Cooling slots in a display's rear cover lie right behind its mains connections. This piece keeps anything pushed straight through the slots away from live metal, while air still gets in.

Datum: midway between two M4 tapped posts on the cover's inner face, 130 mm apart and 8 mm high; x along them, to the right as seen from outside the cover, y up.

- Slots: y −48 to −24 mm, along the whole width.
- Live tags: x −53 to 54 mm, rising from the cover's bottom wall, whose inner face is at y −62.8 mm.
- The mains inlet's body comes within 6.4 mm of the cover's inner face.
- A steel channel limits the top to y 39 mm.
- Three mains leads run upward at about x −15 mm and need a push-in saddle, 4.8 mm hole, above the posts.
- It must be possible to earth it through its screws.
- 1,000 a year, indoors.

The posts hold a plate 8 mm off the cover, but the inlet leaves only 6.4 mm. The guard therefore steps 5 mm toward the cover below its posts, through two 45-degree folds. Its lower part stands 3 mm off the cover: air passes behind it, and the inlet's body keeps 2.4 mm of clearance.

It is 180 mm wide, so it overlaps the outermost live tags by more than 35 mm each side. From y 26 it reaches down to −61 mm, just short of the bottom wall, and so covers the full height of the slots.

The material is 1 mm galvanised DX51D, laser cut. Bare zinc conducts to the screws for earthing, where a painted sheet would need masking. Two 5 mm holes take the M4 screws, and a 4.8 mm hole at (−15, 18) takes the saddle.

CAD program (CadQuery, mm):

```python
"""Mains guard. x and y are the brief's; z runs toward the cover, from 0 on the face under the screw heads, 9 mm off the cover's inner face."""

import math

import cadquery as cq

POST_HOLE = 5
CARRIER_T = 1
MAINS_X, SADDLE_HOLE = 175, 4.8
GUARD_AT, GUARD_W, GUARD_POST_PITCH, GUARD_SADDLE = (190, -152), 180, 130, (MAINS_X, -134)
GUARD_TOP, GUARD_FOLD, GUARD_TIP, GUARD_STEP = 26, -14, -61, 5  # from its posts; a step at 45 degrees takes it behind the inlet


def row(pitch, count=2):
    return [(i - (count - 1) / 2) * pitch for i in range(count)]


GUARD_HOLES = [([(x, 0) for x in row(GUARD_POST_PITCH)], POST_HOLE), ([(GUARD_SADDLE[0] - GUARD_AT[0], GUARD_SADDLE[1] - GUARD_AT[1])], SADDLE_HOLE)]

# Corners of the folded section, mitred at the two 45 degree bends
miter = CARRIER_T / 2 * math.tan(math.radians(22.5))
step_y = GUARD_FOLD - GUARD_STEP
high_outer = (step_y + miter, GUARD_STEP + CARRIER_T)
high_inner = (step_y - miter, GUARD_STEP)
low_outer = (GUARD_FOLD - miter, 0)
low_inner = (GUARD_FOLD + miter, CARRIER_T)

guard = (
    cq.Workplane("YZ")
    .polyline([
        (GUARD_TIP, GUARD_STEP),
        high_inner,
        low_outer,
        (GUARD_TOP, 0),
        (GUARD_TOP, CARRIER_T),
        low_inner,
        high_outer,
        (GUARD_TIP, GUARD_STEP + CARRIER_T),
    ])
    .close()
    .extrude(GUARD_W / 2, both=True)
)

# The bends, 1.5 * CARRIER_T along the middle line
for corners, radius in [((high_outer, low_outer), 2 * CARRIER_T), ((high_inner, low_inner), CARRIER_T)]:
    first, second = [cq.selectors.NearestToPointSelector((0, y, z)) for y, z in corners]
    guard = guard.edges(first + second).fillet(radius)

for places, d in GUARD_HOLES:
    guard = guard.cut(cq.Workplane("XY").pushPoints(places).circle(d / 2).extrude(CARRIER_T))

result = guard
```
